The sensor head of a driverless truck overhangs the front of its column, and this is the head's floor: a removable hood stands on it and two sensor hangers are attached beneath. From the column's axis, the hood reaches 168 mm forward, 34 mm back and 88 mm to each side, its front corners cut off by 28 mm; its M4 spacers stand at ±68 mm, 123 mm forward and 12 mm back, and the hangers are 4 mm plates at ±48 mm, from 73 to 138 mm forward. The column is a steel box, 100 × 60 mm outside with 5 mm walls, and cables come up inside it; the head weighs about 4 kg and may be knocked with 200 N at its front edge. Yearly need: 300.

The knock decides the thickness. From the column's front face to the front edge is 138 mm, so 200 N gives 27.6 Nm. Across the column's 100 mm of width, a 4 mm plate bears 104 MPa, low enough for S235. Column and hangers are welded to it, which plain steel allows.

The outline follows the hood, so no ledge sticks out. Its front and side corners are rounded by 10 mm, while the rear ones keep 2 mm. It is laser-cut, and tumbling breaks the edges, since people lift the hood off by hand.

A 44 mm hole over the column's axis passes the cables and lies well inside the column's 50 mm clear depth, so the weld round the outside is not touched. The four spacers screw into M4 threads in the plate itself. The hood then comes off from above, and nobody has to hold nuts under the floor.

CAD program (build123d, mm):

```python
"""Head floor. The column's axis is at x = 0, y = -302; forward is -y, and the underside lies at z = 0."""

from build123d import *

SIDES = (1, -1)
UP = (0, 0, 1)
CUT = Mode.SUBTRACT
COLUMN_Y = -302
HEAD_X = 88
HEAD_Y = (-470, -268)
HEAD_CHAMFER = 28
HEAD_FLOOR_T = 4
HEAD_POSTS = [(s * 68, y) for s in SIDES for y in (-425, -290)]


def at(x=0, y=0, z=0, way=UP, turn=0):
    """A place whose z points along way."""
    return Plane((x, y, z), x_dir=(0, 1, 0) if abs(way[0]) > 0.5 else (1, 0, 0), z_dir=way).location * Rot(0, 0, turn)


def rods(points, way, d, length, mode=Mode.ADD):
    with Locations(*(at(*p, way) for p in points)):
        Cylinder(d / 2, length, align=(Align.CENTER, Align.CENTER, Align.MIN), mode=mode)


def holes(points, way, d, depth):
    rods(points, way, d, depth, CUT)


def outline(points, plane=Plane.XY):
    """A polygon; a third number is the radius of that corner."""
    flat = [p[:2] for p in points]
    clockwise = sum(a[0] * b[1] - a[1] * b[0] for a, b in zip(flat, flat[1:] + flat[:1])) < 0
    with BuildSketch(plane) as sketch:
        Polygon(*(flat[::-1] if clockwise else flat), align=None)
        for x, y, radius in (p for p in points if len(p) > 2):
            fillet(sketch.vertices().sort_by_distance((x, y, 0))[0], radius)
    return sketch.sketch


def head_plan():
    front, rear = HEAD_Y
    return [(-HEAD_X, rear), (-HEAD_X, front + HEAD_CHAMFER), (HEAD_CHAMFER - HEAD_X, front), (HEAD_X - HEAD_CHAMFER, front), (HEAD_X, front + HEAD_CHAMFER), (HEAD_X, rear)]


def head_plate():
    return outline([(*p, 2 if p[1] == HEAD_Y[1] else 10) for p in head_plan()])


with BuildPart() as part:
    extrude(head_plate(), HEAD_FLOOR_T, UP)
    holes([(0, COLUMN_Y, 0)], UP, 44, HEAD_FLOOR_T)
    holes([(x, y, 0) for x, y in HEAD_POSTS], UP, 4, HEAD_FLOOR_T)

result = part.part
```
